Each blade of a small helicopter's tail rotor is held by a part that turns about the blade's length to change pitch. Distances are from the rotor shaft's axis, along the blade.

- It turns on an 8 mm journal that runs from 10 to 32.5 mm. Two 688 bearings (16 mm outside, 5 wide) start at 10 and 22 mm. A thrust bearing 16 mm across follows from 27.5 to 32.5 mm and takes the pull.
- Blade: a 5 mm bolt at 46 mm, square to the blade's face. The root with its washers is 16.4 mm thick, and the blade can swing on the bolt.
- Pitch link: its ball centre is at 18.5 mm, 16.5 mm off the pitch axis on the leading side. The ball stands 6 mm off its seat on an M4 screw.
- Pull: 2,050 N outwards at 7,140 rpm, with pitch swings of up to 19° each way.
- 200 a year; dust and spray.

Bearings and blade lie on one axis, so I turn and bore the part from 7075 and then mill its outer end into a fork.

A rib 7 mm wide stays in the bore between the two bearings. The pull goes from the rib into the outer bearing's outer ring, and from there through a shim to the thrust bearing. The rib also gives the link's M4 screw 4.3 mm of thread, at a place where it touches neither bearing. A flat 10.5 mm off the axis seats the ball.

The fork's gap is 16.4 mm, just over the 16 mm bore. The outer bearings can thus be put in through the fork, and the cheeks are flat inside with no trace of the bore. Each cheek is 3.5 mm thick at most. Beside the bolt hole about 40 mm² is left, so half the pull gives 26 MPa, and the bolt presses with 59 MPa. Both are low, which suits a part loaded at every start.

CAD program (FreeCAD, mm):

```python
"""Tail grip. z runs along the blade, -y to its leading edge. The origin lies on the pitch axis, 10 mm out from the rotor shaft's axis."""

import FreeCAD as App
import Part
from FreeCAD import Vector

LEAD = 0.5  # chamfer on the outer rim of the inner end
BEARING_FIT = 0.01
BALL_STAND = 6
TAIL_GRIP_X = 10
TAIL_BOLT = 46
TAIL_FORK_GAP = 16.4
TAIL_FORK_HALF = 11.7
TAIL_BEARINGS = (0, 12)
TAIL_BALL = (18.5, 16.5)
X, Y, Z = Vector(1, 0, 0), Vector(0, 1, 0), Vector(0, 0, 1)


def turned(profile):
    """A profile (r, z) revolved about the z axis."""
    points = [Vector(r, 0, z) for r, z in profile]
    face = Part.Face(Part.makePolygon(points + points[:1]))
    return face.revolve(Vector(0, 0, 0), Z, 360)


def tail_grip_blank():
    end, seat, r = TAIL_BOLT - TAIL_GRIP_X + 7, TAIL_BEARINGS[1], (16 - BEARING_FIT) / 2  # two 688 and an F8-16M
    return [(r, 0.3), (r + 0.3, 0), (10.5, 0), (11, LEAD), (11, 16), (13, 23), (13, end - 1.5), (11.5, end), (r + 0.3, end), (r, end - 0.3), (r, seat), (6.2, seat), (6.2, 5), (r, 5)]


bolt = TAIL_BOLT - TAIL_GRIP_X
grip = turned(tail_grip_blank())

low = BALL_STAND - TAIL_BALL[1]
grip = grip.common(Part.makeBox(2 * TAIL_FORK_HALF, 14 - low, 2 * bolt, Vector(-TAIL_FORK_HALF, low, 0)))

fork = Part.makeBox(TAIL_FORK_GAP, 28, bolt + 13, Vector(-TAIL_FORK_GAP / 2, -14, bolt - 13))
fork = fork.makeFillet(4.2, [e for e in fork.Edges if abs(e.Length - 28) < 1e-6])
grip = grip.cut(fork)

grip = grip.cut(Part.makeCylinder(4 / 2, 11, Vector(0, -11, TAIL_BALL[0] - TAIL_GRIP_X), Y))
grip = grip.cut(Part.makeCylinder(5 / 2, 2 * TAIL_FORK_HALF, Vector(-TAIL_FORK_HALF, 0, bolt), X))

result = grip.removeSplitter()
Part.show(result)
```
